- Upper half of an adjustable lift rod on a tractor's hitch; it hangs from the lift arm and carries a lower link.
- Datum: the flat weld face of a bought ball end, 60 by 34 mm, at the rod's top.
- Below, a stud M36 x 3 left-hand sets the rod's length. At mid-setting its end stands 342 mm from the datum, and it moves 25 mm either way.
- The stud's own hexagon begins 472 mm from the datum at mid-setting. An 18 mm jam nut must fit between.
- Pull: up to 90 kN, with the hitch at its lowest.
- The driverless machine is set by a mechanic with a spanner, outdoors, with the implement hanging on it.
- 50 a year.

A mechanic has to hold this half while he turns the stud, so hexagon bar is the natural stock: flats all along, and no machining outside. At 70 mm across flats it covers the ball end's 60 mm face and leaves a land for the weld.

It is 420 mm long. With the stud screwed in by its full 25 mm, the stud's hexagon stands at 447 mm, and the 18 mm jam nut still fits.

At mid-setting 78 mm of thread is engaged; screwed right out, 53 mm remains, still nearly one and a half diameters. The hole is 120 mm deep, which takes the stud's inward travel and the tap's run-out. The rest stays solid up to the weld.

The weakest section is round the hole: 4,243 − 1,018 = 3,225 mm², so 90 kN gives 28 MPa. Plain S355 is ample, and it welds easily. The work is one saw cut each end, drilling and tapping left-handed.

CAD program (FreeCAD, mm):

```python
"""Rod body. Z = 0 is the weld face at the rod's top, and Z runs down the rod to the threaded end. Its thread is left-handed, that of the rod's lower half right-handed: a turn of the stud between them sets the rod by 6, with the implement on."""

import FreeCAD as App
import Part
from FreeCAD import Vector
from math import cos, pi, radians, sin

ROD_THREAD = 36
ROD_BORE = 120
ROD_BODY = (70, 420)


def ring_of(count, pcd, first=0):
    return [(pcd / 2 * cos(radians(first + 360 * k / count)), pcd / 2 * sin(radians(first + 360 * k / count))) for k in range(count)]


def hexagon(across, start, end):
    corners = [Vector(x, y, start) for x, y in ring_of(6, across / cos(pi / 6))]
    return Part.Face(Part.makePolygon(corners + corners[:1])).extrude(Vector(0, 0, end - start))


def threaded_hexagon(size, length):
    bore = Part.makeCylinder(ROD_THREAD / 2, ROD_BORE, Vector(0, 0, length - ROD_BORE))
    return hexagon(size, 0, length).cut(bore)


result = threaded_hexagon(*ROD_BODY)
Part.show(result)
```
